- The plate that a robot arm's foot is bolted to, on a low pedestal. One per robot, ten a year.
- Datum: the arm's vertical axis; x across, y forward.
- Above: the foot, 172 mm across, with four M8 screws on a 148 mm circle at 45° to x, and two 6 mm dowels at x = ±74. The screws come from above, and there is no access for nuts.
- Below: two bars, 25 mm wide, centred at x = ±117.5. M8 bolts pass down through them at y = ±74 into the hull.
- Also below: two 12 mm cross walls centred at y = ±87, tapped M5 at x = ±85.
- Load: 200 N m of tilting moment, in any direction.
- An arm that is taken off must go back to the same place.

With no room for nuts, the foot's screws need threads in the plate itself, and this sets the thickness. In aluminium 6061-T6 an M8 wants about one and a half diameters, so the plate is 12 mm thick. A 200 N m tilt along a diagonal pulls one screw with about 200 / 0.148 = 1,350 N.

Bending is mild. Between the bolt rows the middle sees 100 N m on a section of 186 × 12 mm, which is 22 MPa.

The outline is 260 × 186 mm. It covers the two bars and the cross walls and leaves at least 7 mm round the foot.

The blank is laser-cut. All holes are then drilled in one jig, and the dowel holes reamed, because the arm's place depends on them. The M8 bolts get 9 mm holes and the walls' M5 screws 5.5 mm.

The part in CadQuery (millimetres):

```python
"""Riser top."""

import cadquery as cq

CLEAR = {2.5: 2.9, 3: 3.4, 4: 4.5, 5: 5.5, 6: 6.6, 8: 9, 10: 11, 12: 12.2, 16: 16.5}
BAR_Y = (-268, 230, 378)
RISER_HALF = 130
RISER_LENGTH = 186
RISER_T = 12
RISER_Y = (BAR_Y[1] + BAR_Y[2]) / 2
CHEEK_T, RISER_WALL_T = 25, 12
RISER_BOLT_X = RISER_HALF - CHEEK_T / 2
RISER_BOLTS = [(sx * RISER_BOLT_X, y - RISER_Y) for sx in (-1, 1) for y in BAR_Y[1:]]
RISER_WALL_Y, RISER_WALL_SCREWS = (RISER_LENGTH - RISER_WALL_T) / 2, (-85, 85)
FOOT_BOLT_R = 74
FOOT_DOWELS = [(-74, 0), (74, 0)]

result = (
    cq.Workplane("XY")
    .box(2 * RISER_HALF, RISER_LENGTH, RISER_T, centered=(True, True, False))
    .edges("|Z")
    .fillet(2)
    .faces(">Z")
    .workplane(origin=(0, 0, 0))
    .pushPoints(RISER_BOLTS)
    .hole(CLEAR[8])
    .pushPoints([(x, s * RISER_WALL_Y) for x in RISER_WALL_SCREWS for s in (-1, 1)])
    .hole(CLEAR[5])
    .polarArray(FOOT_BOLT_R, 45, 360, 4)
    .hole(8)
    .pushPoints(FOOT_DOWELS)
    .hole(6)
)
```
